- Keeps the pane in a cupboard door from falling out backwards, and must come off again if the glass breaks.
- It lies in a rebate along the door's upright edge: 537 mm long, 8 mm wide, 14 mm deep from the back face. The pane takes the 4 mm of that depth farthest from the back face.
- Shorter strips fit between this one and its opposite number.
- Beside the rebate is a solid wooden frame, good for small nails up to 12 mm deep.
- A knob's screw crosses that frame at mid-length, so keep that spot free.
- The back of the door should be flat and smooth, as clothes lie behind it.
- Load: the 12 N pane, and the jolt when the door shuts.
- 40 a year.

The bead fills what the pane leaves of the rebate: 8 × 10 mm and 537 mm long. Its back is then flush with the door.

I make it of maple, planed and sawn to length. A strip this thin would split if it were nailed undrilled, so it has four 1 mm holes straight through its 8 mm width, 5 mm from the back face. A 20 mm nail passes through and holds 12 mm in the frame.

The holes are 67 and 201 mm each side of the middle. This even spacing of 134 mm holds the strip against the glass along its length. An even number of nails also leaves the middle free for the knob's screw.

The bead is painted before it is fitted and isn't glued. Once the shorter strips, which butt against its ends, are out, a thin blade can lever it out, nails and all, to free a broken pane.

CAD program (FreeCAD, mm):

```python
"""Long glazing bead."""

import math
import FreeCAD as App
import Part
from FreeCAD import Vector

DEEP_PITCH = 203  # of three drawers beside the cupboard, which set its height
GAP = 2  # round the door, and round the fronts of those drawers
DOOR_BAY_H = 3 * DEEP_PITCH + GAP
BEAD_T = 5
DOOR_T, FRAME = 21, 38
DOOR_H = DOOR_BAY_H - 2 * (BEAD_T + GAP)
SIGHT_H = DOOR_H - 2 * FRAME
TENON_T = DOOR_T / 3
REBATE = 8
GLASS_T = 4
GLAZING_T = DOOR_T - TENON_T - GLASS_T
LONG_GLAZING = SIGHT_H + 2 * REBATE
GLAZING_NAIL_PITCH = 150
NAIL_PILOT_D = 1


def spread(start, end, pitch):
    count = math.ceil((end - start) / pitch)
    return [round(start + (k + 0.5) * (end - start) / count) for k in range(count)]


def bead_nails(length):
    return [(GLAZING_T / 2, z) for z in spread(-length / 2, length / 2, GLAZING_NAIL_PITCH)]


length = LONG_GLAZING

nail_holes = [
    Part.makeCylinder(NAIL_PILOT_D / 2, REBATE, Vector(0, y, z), Vector(1, 0, 0))
    for y, z in bead_nails(length)
]

bead = Part.makeBox(REBATE, GLAZING_T, length, Vector(0, 0, -length / 2)).cut(nail_holes)

result = bead
Part.show(result)
```
